- Two of these plates, one above the other, form the longer gripping arm of a tree felling head. The arm sweeps stems in against a rest.
- Datum: the arm's pivot; x to the rear, y outward, in mm.
- Pivot tube: 50 mm outside, welded through both plates at (0, 0).
- Timing link pin: 30 mm, at (−75, −42). It brings about 12 kN while both arms bear on the wood, shared by the two plates.
- Tip plate: welded between the two plates, its outer face running from (−368, −123) to (−399, −174).
- The opposite arm, 96 mm tall, passes between the plates, which stand 116 mm apart.
- Grip at the tip: up to 12 kN for the arm, with both arms bearing on the wood.
- The inner edges rub on bark, frozen wood and grit.
- 160 a year.

The edges that grip are the edges that wear, so the plate is 450 HB wear steel. It is laser cut to its full outline and needs no separate wear strip.

Each plate takes half the grip, 6 kN at the tip. At 10 mm thick and about 125 mm deep, 225 mm back from the tip, it sees 6,000 × 225 / 26,000 = 52 MPa. The depth follows the bending: it narrows to about 42 mm at the tip, which helps the arm slip behind a stem. The inner edge is hollowed in a long curve, which leaves room for the bunch.

Behind the pivot the plate ends 36 mm from the axis. The 50.4 mm hole gives the tube 0.4 mm for welding.

The 30 mm link hole keeps about 20 mm of steel to the nearest edge. It is bored through both plates after welding, so that the pin finds them in line, and has a 0.5 mm lead-in.

The part in CadQuery (millimetres):

```python
"""Far arm plate. The origin is on the felling head's knife pin, so the arm's pivot lies at (-7, 242)."""

import math
import cadquery as cq

WELD_GAP = 0.4  # on a cut hole that takes a welded part
LEAD = 0.5  # lead-in of a bore
PLATE_T = 10
GRAPPLE_AT = (-7, 242)
TUBE_D = 50
NEAR_LEVER = 86
LINK_LEAN = 29
LEVER_PIN_D = 30
FAR_ARM = [(29, 286, 36), (-110, 310, 300), (-306, 240, 220), (-412, 66, 8), (-378, 42, 6), (-190, 156, 300), (-62, 166, 40), (29, 204, 36)]


def polar(at, r, angle):
    return at[0] + r * math.cos(math.radians(angle)), at[1] + r * math.sin(math.radians(angle))


LINK_PIN = polar(GRAPPLE_AT, NEAR_LEVER, 180 + LINK_LEAN)


def outline(corners, thickness):
    """A plate through the corners, each rounded by its radius."""
    body = cq.Workplane("XY").polyline([corner[:2] for corner in corners]).close().extrude(thickness)
    for x, y, radius in corners:
        if radius:
            body = body.edges(cq.selectors.NearestToPointSelector((x, y, thickness / 2))).fillet(radius)
    return body


def pin_bore(d):
    """A through bore with its lead-in: diameter, the lead-in's diameter and angle."""
    return d, d + 2 * LEAD, 90


plate = (
    outline(FAR_ARM, PLATE_T)
    .faces(">Z")
    .workplane(origin=(0, 0, PLATE_T))
    .pushPoints([GRAPPLE_AT])
    .hole(TUBE_D + WELD_GAP)
    .faces(">Z")
    .workplane(origin=(0, 0, PLATE_T))
    .pushPoints([LINK_PIN])
    .cskHole(*pin_bore(LEVER_PIN_D))
)

result = plate
```
